Please design the spindle that moves a retracting leg's nut. Zero is the rear face of a 3 x 8 x 3.5 mm thrust bearing; forward is positive.

The nut is 7 mm long with an M3 thread. Its centre runs from 10 to 32 mm, plus 0.5 mm at either end. The spindle pulls on the bearing when the leg rises, and passes a 3.1 mm hole that ends at 5.5 mm. The motor's 3 mm shaft, with a flat, ends at -2.2 mm. A thrust ring needs a flat face at -8 mm. Behind the bearing the bore is 8.1 mm, with a 3.2 mm access hole from below at -5 mm.

Torque is 0.04 N m steady and about 0.1 N m at the limit, with up to 310 N either way. The nut is fitted before the motor. Quantity: 1,000 a year.

Screw and coupling are one piece, so there is no joint to slip between them. I turn it from 42CrMo4 and blacken it.

The coupling is 7 mm across and 8 mm long, free in the 8.1 mm bore. Its front shoulder pulls on the bearing and its back runs on the thrust ring. A 3 mm hole takes the motor shaft, and 2 mm of wall gives an M2 set screw five turns of thread, in line with the access hole.

The M3 thread starts at 5.5 mm and the tip ends at 36 mm, where the nut's front face comes at its furthest. At the thread's root 310 N gives 310 / 4.5 = 69 MPa. Pushing, even as a free cantilever of 32 mm the screw would buckle only at about 800 N.

A 1 mm slot across the coupling's back lets a screwdriver run the screw into the nut before the motor goes on.

The model, in CadQuery:

```python
"""Lead screw, along z from the coupling's back: the bearing's rear face, the brief's zero, is at z = 8.

BEARING_X, SCREW_BACK, SCREW_TIP and SET_SCREW_X are counted from the leg's pivot, 21 mm in front of that face.
"""

import cadquery as cq

LEAD_IN = 0.3  # the chamfer at the mouth of the motor shaft's hole
BEARING_X = -21
COUPLING_D, SCREW_BACK, SCREW_TIP, SET_SCREW_X = 7, -29, 15, -26


def lathe(points):
    """A section of radius and height, revolved about z."""
    return cq.Workplane("XZ").polyline(points).close().revolve(360, (0, 0, 0), (0, 1, 0))


def drilled(d, depth):
    """A blind hole up from z = 0, with the drill's point and a countersink at its mouth."""
    return lathe([(0, 0), (d / 2 + LEAD_IN, 0), (d / 2, LEAD_IN), (d / 2, depth), (0, depth + 0.18 * d)])


SCREW_SHOULDER, SCREW_L = BEARING_X - SCREW_BACK, SCREW_TIP - SCREW_BACK
SCREW_D = 2.98  # M3 6g; it slides in the bearing, so that the end float is free
COUPLING_DEEP = 6.1
SCREW_SLOT = (1, 0.8)
LEAD_SCREW = [(COUPLING_D / 2, 0), (COUPLING_D / 2, SCREW_SHOULDER), (SCREW_D / 2, SCREW_SHOULDER), (SCREW_D / 2, SCREW_L - 0.4), (1.1, SCREW_L)]


def make_lead_screw():
    screw = lathe([(0, 0), *LEAD_SCREW, (0, SCREW_L)]).cut(drilled(3, COUPLING_DEEP))

    # a screwdriver runs it into the nut before the motor goes on
    width, depth = SCREW_SLOT
    screw = screw.cut(cq.Workplane("XY").rect(COUPLING_D + 1, width).extrude(depth))

    set_screw = cq.Workplane("XZ").center(0, SET_SCREW_X - SCREW_BACK).circle(1).extrude(-COUPLING_D)
    return screw.cut(set_screw)


result = make_lead_screw()
```
